Background: technicians reach a mobile robot's electronics through two openings at the cabinet's rear corners, one on each side. Each needs a door that lifts off.

Sizes are in mm from the vehicle's centreline, x rearward, and from the opening's mid-height.
- The opening is 493 high. It runs from x = 108 along the side face at y = −310, round an R120 corner, and along the rear face at x = 470 to a 40 mm square post centred at (450, 0).
- Two 6 mm pins stand 10 mm out of that post toward −y, 180 above and below mid-height.
- A 22 mm quarter-turn latch, cut-out 22.5 with flats 20.2 apart, has a cam reaching 48 from its axis. It must hook behind a 40 mm square post centred at (150, −288).
- The opposite opening is a mirror image.
- Wiped daily.
- 200 a year.

One door should serve both corners, so everything is symmetrical about mid-height: the latch in the middle and the pin holes 180 mm above and below it. Turned over, the door fits the other side.

It is 2 mm 5052-H32 sheet, which takes the tight bends without cracking, cut by laser, bent and powder-coated. The sheet follows the R120 corner in one piece, and that curve stiffens it. A 22 mm flange stiffens the front edge. At the rear a 32 mm return lies beside the post and has two 6.8 mm holes, loose enough to find the pins. The pins alone don't hold the door once the latch is open: its 1.9 kg act about 210 mm outside the post, so its top leans out until the front flange rests on the opening's sill, and only friction keeps it on the pins. A hand must steady it from the moment the latch opens; it then draws straight off sideways.

The latch sits at x = 202. Its cam reaches x = 154, 16 mm behind the post, while the barrel stays clear of it. At 491 mm high the door has 1 mm free above and below.

CAD program (CadQuery, mm):

```python
"""Rear door."""

import cadquery as cq

PANEL_HOLE = 22.5
LATCH_FLATS = 20.2  # the cut-out of a quarter-turn latch
DOWEL = 6
HALF_WIDTH = 310
HALF_LENGTH, CORNER, TOWER = 470, 120, 110
SHEET = 2
BEND = 2
FLANGE = 22
PLATE = 15
DECK_TOP = 247
SHELF_TOP = 755
SHELF_Z = SHELF_TOP - PLATE
JOINT_GAP = 0.5
LOCK_X = 202
POST = 40
HINGE_POST, DOOR_PINS = (HALF_LENGTH - POST / 2, 0), (-180, 180)
DOOR_HALF = (SHELF_Z - DECK_TOP) / 2 - 1
DOOR_HOLE = DOWEL + 0.8


def make_rear_door():
    """z = 0 is the height of its lock; turned over, it is the far door."""
    x, y = TOWER - SHEET + JOINT_GAP, -POST / 2 - JOINT_GAP
    outer = BEND + SHEET
    inner_corner = CORNER - SHEET
    door = (
        cq.Workplane("XY")
        # outer side
        .moveTo(x, FLANGE - HALF_WIDTH)
        .lineTo(x, outer - HALF_WIDTH)
        .tangentArcPoint((outer, -outer))
        .lineTo(HALF_LENGTH - CORNER, -HALF_WIDTH)
        .tangentArcPoint((CORNER, CORNER))
        .lineTo(HALF_LENGTH, y - outer)
        .tangentArcPoint((-outer, outer))
        .lineTo(HALF_LENGTH - 32, y)
        # inner side
        .lineTo(HALF_LENGTH - 32, y - SHEET)
        .lineTo(HALF_LENGTH - outer, y - SHEET)
        .tangentArcPoint((BEND, -BEND))
        .lineTo(HALF_LENGTH - SHEET, CORNER - HALF_WIDTH)
        .tangentArcPoint((-inner_corner, -inner_corner))
        .lineTo(x + outer, SHEET - HALF_WIDTH)
        .tangentArcPoint((-BEND, BEND))
        .lineTo(x + SHEET, FLANGE - HALF_WIDTH)
        .close()
        .extrude(DOOR_HALF, both=True)
    )
    latch_hole = (
        cq.Workplane("XZ", origin=(LOCK_X, -HALF_WIDTH, 0))
        .circle(PANEL_HOLE / 2)
        .extrude(-SHEET)
        .intersect(
            cq.Workplane("XZ", origin=(LOCK_X, -HALF_WIDTH, 0))
            .box(LATCH_FLATS, 2 * PANEL_HOLE, 4 * SHEET)
        )
    )
    pin_holes = (
        cq.Workplane("XZ", origin=(HINGE_POST[0], y, 0))
        .pushPoints([(0, z) for z in DOOR_PINS])
        .circle(DOOR_HOLE / 2)
        .extrude(SHEET)
    )
    return door.cut(latch_hole).cut(pin_holes)


result = make_rear_door()
```
